- Pivot for one folding propeller blade on a motor's rotating bell. Datum: the bell's top face, z=0.
- Bell: M1.6 x 0.35 thread, from 0.35 to 2.2 mm below the face; above it a relief 1.7 mm across. Windings pass 2.4 mm below the face and must not be touched.
- Blade: bore 2.75 mm, web 2.85 mm thick; above the web a recess 4.3 mm across and 2.15 mm deep.
- The blade must swing freely by 93° each way, and never be clamped.
- At 9,400 rpm it pulls sideways with about 35 N, 1.5 mm above the face.
- Users change blades with a hand key; thread lock is applied.
- 240,000 a year.

A plain screw would clamp the blade, so this one has a shoulder that seats on the bell. The shoulder is 2.6 mm across, 0.15 less than the bore, and 3.0 mm long, 0.15 more than the web. The blade stays free however hard the screw is tightened.

The thread is 2.2 mm long and ends flush under the bell's top, 0.2 mm short of the windings. The pull gives 35 x 1.85 = 65 N·mm at the first thread in the bell. If the shoulder lost its clamping, the thread's 1.17 mm core would see about 410 MPa there, so I use bolt steel hardened to class 10.9.

At 240,000 a year it is cold headed and the thread rolled. The head, 4 mm across and 1.3 mm high, sits inside the blade's recess, with a 1.5 mm hexagon socket 1 mm deep.

CAD program (build123d, mm):

```python
"""Blade screw. Shoulder screw; z = 0 is the shoulder, which seats on the bell."""

from build123d import *

HUB_WEB = 2.85
BLADE_PLAY = 0.075
SHOULDER_D, BLADE_SCREW_HEAD = 2.6, (4.0, 1.3)
BLADE_SCREW_THREAD, BLADE_SCREW_SOCKET = (1.6, 0.35, 2.2), (1.5, 1.0)  # M1.6: diameter, pitch, length; hexagon socket
SHOULDER_L = HUB_WEB + 2 * BLADE_PLAY

under, (head, height), (d, pitch, length) = SHOULDER_L, BLADE_SCREW_HEAD, BLADE_SCREW_THREAD
neck = (d - 0.65 * pitch) / 2
with BuildPart() as screw:
    with BuildSketch(Plane.XZ):
        Polygon((0, -length), (d / 2, -length), (d / 2, -pitch), (neck, -pitch), (neck, 0), (SHOULDER_D / 2, 0), (SHOULDER_D / 2, under), (head / 2, under),
                (head / 2, under + height - 0.25), (head / 2 - 0.25, under + height), (0, under + height), align=None)
    revolve(axis=Axis.Z)
    with BuildSketch(Plane.XY.offset(under + height)):
        RegularPolygon(BLADE_SCREW_SOCKET[0] / 2, 6, major_radius=False)
    extrude(amount=-BLADE_SCREW_SOCKET[1], mode=Mode.SUBTRACT)

result = screw.part
```
